In a fire drone's magazine, this piece holds up the lowest ball and turns aside to drop it. It is pinned on a 10 mm upright shaft that stops every 60°. Measure from the shaft's axis and from the face under the ball.

- The magazine's axis is 98 mm away. Its bore is 160 mm, the balls 150 mm and 1.5 kg. A 17 mm high slot lets the piece in.
- It must hold the ball in three neighbouring places of the shaft and clear it in the other three. The ball's weight may not turn the shaft.
- A 3 mm cross pin sits 5 mm above the face, 30° clockwise, seen from above, from the ball's direction in the middle holding place.
- The next shaft, 104 mm away, has a disc that overlaps this one 8 mm higher or lower. Another, 164 mm away, works at the same height.
- Loading blow: 220 N.
- 400 a year.

A round rim centred on the shaft answers the turning question: the ball pushes straight at the axis wherever the rim meets it. With a 76 mm radius the cam leaves 102 mm of the bore open, too little for a 150 mm ball. The rim spans 66° to each side, enough to hold at −60°, 0° and +60°.

The flanks are hollowed to an 81 mm radius about the magazine's axis as it lies in two of the open places. At 78 mm a centred 150 mm ball would pass with 3 mm to spare, but the flanks would stand 2 mm inside the bore, and a ball that falls along the wall on the shaft's side would strike them. At 81 mm they stand 1 mm outside it. The flat back clears the third.

I mill it from acetal, which slides on the ball's shell and doesn't corrode. The disc is 6 mm thick, so the overlapping one passes 2 mm away. The blow bends it at the hub fillet's edge with 220 × 58 = 12.8 N m, near one end of the rim. An 8 mm fillet and a 17 mm long hub spread this; the peak stress is still to be tested.

The part in CadQuery (millimetres):

```python
"""Lower gate cam, the lowest of three on one shaft; k picks the cam. Its round rim carries one ball in three places of the shaft, with no turning moment; its hollow flanks and flat back clear the bore in the other three"""

import math

import cadquery as cq

GATE_OFFSET, FINGER_R, FINGER_T, FINGER_TOPS = 98, 76, 6, (20, 175, 353)
GATE_STEP = 60
FINGER_CLEAR = 81  # an open cam stays this far from the magazine's axis, 1 mm outside the bore
FINGER_HUB = (20, 10)
DETENT_WHEEL = (31.2, 4)
DETENT_TOP = 262.5
GATE_D = 10
GATE_PIN = 3
HORN = (6, 11, 2)
GATE_PINS = (FINGER_TOPS[0] + FINGER_HUB[1] / 2, FINGER_TOPS[1] - FINGER_T - FINGER_HUB[1] / 2, FINGER_TOPS[2] + FINGER_HUB[1] / 2,
             DETENT_TOP - DETENT_WHEEL[1] - FINGER_HUB[1] / 2)
DRIVE_RISE, HORN_SLOT = 7, (HORN[0] + 0.2, HORN[2] + 1)  # the top cam's hub takes the servo's horn
FINGER_ROOT, HUB_RISE = 8, (DRIVE_RISE, 0, DRIVE_RISE)  # a fillet at each cam's hub, and a long hub on the lower one, take the blow of a ball that is handed down


def cam_lead(k):
    """How far the lower, middle or upper cam has turned past its magazine."""
    return (2 - k) * GATE_STEP


k = 0

(hub, length), tail = FINGER_HUB, GATE_OFFSET - FINGER_CLEAR
root, out = (-FINGER_T, -1) if k == 1 else (0, 1)
reach = length + DRIVE_RISE

finger = (
    cq.Workplane("XY")
    .circle(FINGER_R)
    .extrude(-FINGER_T)
    .union(cq.Workplane("XY", origin=(0, 0, root)).circle(hub / 2).extrude(out * (length + HUB_RISE[k])))
)
finger = (
    finger.edges("%CIRCLE")
    .edges(cq.selectors.RadiusNthSelector(0))
    .edges(cq.selectors.NearestToPointSelector((0, 0, root)))
    .fillet(FINGER_ROOT)
)

flanks = (
    cq.Workplane("XY")
    .polarArray(GATE_OFFSET, 2 * GATE_STEP, 2 * GATE_STEP, 2)
    .circle(FINGER_CLEAR)
    .extrude(reach, both=True)
)
outline = (
    cq.Workplane("XY")
    .center(-tail + 4 + FINGER_R, 0)
    .rect(2 * FINGER_R, 2 * FINGER_R)
    .extrude(reach, both=True)
    .cut(flanks)
)
finger = finger.intersect(outline)

finger = finger.cut(cq.Workplane("XY").circle(GATE_D / 2).extrude(reach, both=True))

lead = math.radians(cam_lead(k))
way = (math.sin(lead), math.cos(lead), 0)
pin_plane = cq.Plane(origin=(0, 0, GATE_PINS[k] - FINGER_TOPS[k]), xDir=(0, 0, 1), normal=way)
finger = finger.cut(cq.Workplane(pin_plane).circle(GATE_PIN / 2).extrude(hub, both=True))

if k == 2:
    finger = finger.cut(
        cq.Workplane("XY", origin=(0, 0, reach)).box(2 * hub, HORN_SLOT[0], 2 * HORN_SLOT[1])
    )  # the servo's horn drives in this slot

result = finger
```
